Under the plastic foot shell of an ankle exerciser a 2 mm gap to the steel sole plate has to be filled, so that the shell neither rocks nor slides when a patient leans on it with 500 N. Take the tray's pivot as the origin, X toward the toes. The plate is flat over a width of 126 mm and ends at X 248. The shell's outline is 103 mm wide at the heel, where it begins at X -26, and 114 mm at the ball, round X 186. Its toe end is cut off at X 220, where a foam liner overhangs it. Six plastic posts cross the gap and stand on the steel: two of 12 mm diameter on the centre line at X 108 and 140, and four of 22 mm at X 0 and 75, 35 mm to either side. M4 screws and nuts in these posts hold the shell to the plate. The pad must stay put when the shell is removed. Production is 2,000 a year.

Rubber sheet of 2 mm fills the gap exactly. The posts set that gap, so the rubber is not squeezed until a foot presses the shell's floor onto it. It bears the floor between and ahead of the posts, while the M4 screws and nuts keep the shell from sliding. A steel-rule die cuts it in one stroke, and an adhesive back keeps it on the steel.

The outline follows the shell's, 6 mm inside it, so the pad stays under the foot and its edge is hidden along the sides. At the toe it runs on to X 237, 17 mm past the shell's end, and lies under the liner. The two posts on the centre line get 14 mm holes, which leave 1 mm all round.

The four larger posts stand close to the edge. A hole 24 mm wide round one of them would reach 47 mm from the centre line, where the pad itself ends at about 46, so its rim would break. I open these into notches that run out through the side. At the heel 46 mm of rubber remain between them.

The model, in OpenSCAD:

```openscad
// Sole pad. X and Y count from the tray's pivot, Z from the upper face of the steel plate.

$fn = 360;

SOLE_SCREWS = [108, 140];  // X of the 12 mm posts, on the centre line
HEEL_STUDS = [for (x = [0, 75], y = [-35, 35]) [x, y]];  // middles of the 22 mm posts, which are hollow: 17 mm inside, with a wall of 2.5
PAD_T = 2;  // non-slip pad
PAD_INSET = 6;
FOOT_PLAN = [[8, -17.5, 34], [50, -251.5, -200], [186, 0, 57], [50, 251.5, -200], [8, 17.5, 34]];  // x, y, radius; negative radii curve inwards
FOOT_BOSS_D = 12;
WELL_D = 17;
WELL_WALL = 2.5;
eps = 0.01;

function polar(r, angle, centre = [0, 0]) = centre + r * [cos(angle), sin(angle)];

function grown(circles, by) = [for (c = circles) [c[0], c[1], c[2] + by]];

// Heading of the straight run from circle a to circle b.
function heading(a, b) =
    atan2(b[1] - a[1], b[0] - a[0]) - asin((b[2] - a[2]) / norm([b[0] - a[0], b[1] - a[1]]));

function wrap(angle) = angle - 360 * floor(angle / 360);

function turn(r, before, after) = r > 0 ? wrap(after - before) : -wrap(before - after);

// The face inside a closed chain of circles.
module outline(circles) {
    n = len(circles);
    polygon([
        for (i = [0 : n - 1])
            let (
                c = circles[i],
                before = heading(circles[(i + n - 1) % n], c),
                after = heading(c, circles[(i + 1) % n]),
                sweep = turn(c[2], before, after),
                steps = ceil(abs(sweep) * $fn / 360)
            )
            for (k = [0 : steps])
                polar(c[2], before + sweep * k / steps - 90, [c[0], c[1]])
    ]);
}

module sole_holes(d) {
    for (x = SOLE_SCREWS)
        translate([x, 0])
            circle(d = d);
}

module pad() {
    difference() {
        linear_extrude(PAD_T)
            outline(grown(FOOT_PLAN, -PAD_INSET));

        translate([0, 0, -eps])
            linear_extrude(PAD_T + 2 * eps) {
                sole_holes(FOOT_BOSS_D + 2);
                for (p = HEEL_STUDS)  // a notch for each 22 mm post
                    hull()
                        for (k = [1, 2])
                            translate([p[0], k * p[1]])
                                circle(d = WELL_D + 2 * WELL_WALL + 2);
            }
    }
}

pad();
```
